A delivery robot looks sideways through a small camera in each flank. The camera needs a holder that also guards it when the robot scrapes along a wall.

Zero is the panel's outer face, at the middle of its hole:
- Panel 3 mm thick, nearly flat, with a 50 mm hole. A 4 mm notch, centred 25.6 mm above the middle, sets the holder upright.
- Camera: lens barrel 14 mm across, standing 16 mm forward of two ears with screw holes at ±16 mm, level. Behind the ears its body is 24 mm square.
- The camera must come out from inside, with the holder left in place.
- At least 120° of clear view, with the lens set back from whatever touches the wall.
- Rain and sun; no water may pass between holder and panel.
- 600 a year.

I set the camera's ears 1 mm behind the panel's face, which puts the lens front at 15 mm. The holder rises to 19 mm, so a wall meets its rim 4 mm before the glass. The recess round the lens widens from 26 to 29 mm. Even from the edge of the barrel the view is clear to about 62° on each side, 124° in all.

Injection-moulded ASA suits the shape: screw bosses, a key and a thin domed shell come out of one simple tool, and the colour lasts in sunlight. From behind, the dome is hollow, with walls of roughly 2 mm, so that it doesn't sink. Inside corners are rounded to 1.2 mm, or 0.6 mm at the spigot's root. The roots of the bosses and the peg are still drawn sharp, and need 0.6 mm too before the tool is cut. The peg gets it only where it meets the dome: along the spigot, such a radius would foul the corners of the notch.

A 49.4 mm spigot centres it in the hole, and a 3.7 mm peg drops into the notch. The outer skirt, 70 mm across, rests on the panel and hides the bond that seals it. Two bosses with cored holes take thread-forming screws from inside, so the camera can be changed alone.

The lens barrel has 0.2 mm of play all round in its 14.4 mm hole, and through an open gap rain would creep into the body. So a ring of closed-cell EPDM foam is stuck to the holder behind that hole, 13 mm inside, 24 mm outside and 3 mm thick: it fits between the bosses, grips the barrel, and still lets the camera out. A stepped pin, put in from the front, centres the ring while it is stuck on: it is 14 mm across in the hole and 13 mm behind it, so that the ring isn't stuck down stretched. Ring and barrel then lie at most 0.4 mm off each other, less than the 0.5 mm by which the ring is tighter all round.

The model, in build123d:

```python
"""Camera bezel."""

from build123d import *

PILOT = 2.3
BLEND, RIB_BLEND = 1.2, 0.6  # in mouldings: inside corners between walls, and the roots of ribs, spigots and thin walls
WALL = 3
BEZEL_R = 35
BEZEL_H = 19
BEZEL_HOLE = 50
KEY_HOLE = 4
BEZEL_KEY = (0, 25.6)
CAMERA_EARS = [(16, 0), (-16, 0)]


def rounded(corners, plane=Plane.XY):
    """A polygon whose corners (u, v, radius) are rounded."""
    with BuildSketch(plane) as shape:
        Polygon(*[c[:2] for c in corners], align=None)
        for u, v, r in (c for c in corners if len(c) > 2):
            fillet(shape.vertices().sort_by_distance((u, v, 0))[0], r)
    return shape.sketch


def discs(plane, d, spots=((0, 0),)):
    with BuildSketch(plane) as shape, Locations(*spots):
        Circle(d / 2)
    return shape.sketch


def turned(profile):
    """Half a section (r, z) for a revolve about z."""
    return rounded(profile, Plane.XZ)


def level(z):
    return Plane.XY.offset(z)


def pilots(z, spots, depth):
    """Cored holes for thread-forming screws, from that height upward."""
    extrude(discs(level(z), PILOT + 0.1, spots), depth, taper=0.7, mode=Mode.SUBTRACT)


BEZEL_SEAT = -1

r, h, spigot = BEZEL_R, BEZEL_H, BEZEL_HOLE / 2 - 0.3
with BuildPart() as bezel:
    revolve(turned([(0, h), (20, h, 3), (r - 0.2, 3.5, 3), (r, 0), (r - 2.4, 0), (r - 2.6, 2.5, BLEND), (spigot + 0.2, 10.2, RIB_BLEND), (spigot, 0),
                    (spigot - 0.1, -WALL), (spigot - 1.6, -WALL), (spigot - 1.9, 12.6, BLEND), (19, h - 2.4, BLEND), (16.3, h - 2.4, BLEND), (14.8, h - 6.2), (0, h - 6.2)]), Axis.Z)
    extrude(discs(level(BEZEL_SEAT), 5.4, CAMERA_EARS), h - 1, taper=-0.7)
    extrude(discs(level(-WALL), KEY_HOLE - 0.3, [BEZEL_KEY]), 12.5, taper=-0.7)  # key
    revolve(turned([(0, h - 7), (7.2, h - 7), (7.2, h - 4), (13, h - 4, BLEND), (14.5, h), (0, h)]), Axis.Z, mode=Mode.SUBTRACT)  # a foam ring stuck behind the hole seals the lens barrel
    pilots(BEZEL_SEAT, CAMERA_EARS, h - 2)

result = bezel.part
```
